Background: a drone's leg is raised by a servo crank, which pulls a lever on the leg through this link. With the leg down, the knee of crank and link must come to rest just past centre, so that a landing can't drive the servo.

Measured from the leg's pivot as (outward, up), leg down:
- crank axle (-25, -7); crank 17 mm long and 12 mm wide, with straight flanks;
- crank's joint with the link (-16.1, 7.5); lever's joint (-9.7, 24.1);
- both joints turn on brass bushes of 5.95 mm, with 3.4 mm between the faces that hold the link;
- in the link's plane stand the crank's hub, 12 mm across round its axle, and a 6 mm spacer at (-20, 27.85).

The link must stop the knee in this position against the crank's flank, and leave it free to fold as the leg rises by 57 degrees. A hard landing sends about 690 N through the link. 200 a year are needed.

The two joints are 17.8 mm apart, and that is the link's working length. It is 3 mm thick, so it has 0.2 mm of play on each side in its 3.4 mm gap.

For the stop, the link grows a third corner beside the crank. A 2.98 mm hole there takes a pressed 3 mm steel dowel, which lies on the crank's flank 8 mm back from their joint. The knee is only 1.6 mm off the line of force, so the dowel feels 690 x 1.6 / 8 = 140 N.

The outline runs 4.5 mm outside the three hole centres, which leaves 1.5 mm round each bush hole. Bearing pressure in these is 690 / (6 x 3) = 38 MPa, easy for 6061-T6. The outline can't grow: as the leg rises, it passes the spacer by only 0.25 mm and the crank's hub by 0.5 mm. The blank is laser-cut, and all three holes are reamed in a jig, since their places set where the knee stops.

The model, in FreeCAD:

```python
"""Retract link. Its joint with the crank is the origin, the lever's joint lies on +x, and the crank's arm lies below z = 0."""

import math
import FreeCAD as App
import Part
from FreeCAD import Vector

SERVO_AT = (-25, -7)
CRANK = 17
LINK = 17.8
LEVER = 26
LEVER_ANGLE = 112
CRANK_W = 12
LINK_T = 3
LINK_W = 9
LINK_BORE = 6
STOP_D = 3
STOP_BORE = 2.98
STOP_BACK = 8


def polar(r, angle):
    return r * math.cos(math.radians(angle)), r * math.sin(math.radians(angle))


def turned_by(spot, angle):
    return polar(math.hypot(*spot), math.degrees(math.atan2(spot[1], spot[0])) + angle)


def holes(part, spots, d, depth):
    """Holes into the part, from z = 0 up to depth."""
    return part.cut([Part.makeCylinder(d / 2, depth, Vector(*spot, 0)) for spot in spots])


def linkage(swing):
    """The crank's angle and the places of the link's two pins, with the leg raised by swing."""
    pin = polar(LEVER, LEVER_ANGLE + swing)
    dx, dz = pin[0] - SERVO_AT[0], pin[1] - SERVO_AT[1]
    span = math.hypot(dx, dz)
    off = math.degrees(math.acos((CRANK**2 + span**2 - LINK**2) / (2 * CRANK * span)))
    angle = math.degrees(math.atan2(dz, dx)) + (off if swing else -off)  # down, it lies past centre
    return angle, tuple(a + b for a, b in zip(SERVO_AT, polar(CRANK, angle))), pin


CRANK_ANGLE, CRANK_PIN, LEVER_PIN = linkage(0)
LINK_ANGLE = math.degrees(math.atan2(LEVER_PIN[1] - CRANK_PIN[1], LEVER_PIN[0] - CRANK_PIN[0]))
STOP_PIN = turned_by((-STOP_BACK, (CRANK_W + STOP_D) / 2 + 0.02), CRANK_ANGLE - LINK_ANGLE)  # in the link; it lies on the crank's flank

corners = [Vector(0, 0, 0), Vector(LINK, 0, 0), Vector(*STOP_PIN, 0)]
profile = Part.Face(Part.makePolygon(corners + corners[:1])).makeOffset2D(LINK_W / 2)
link = profile.extrude(Vector(0, 0, LINK_T))
link = holes(link, [(0, 0), (LINK, 0)], LINK_BORE, LINK_T)
link = holes(link, [STOP_PIN], STOP_BORE, LINK_T)

result = link
Part.show(result)
```
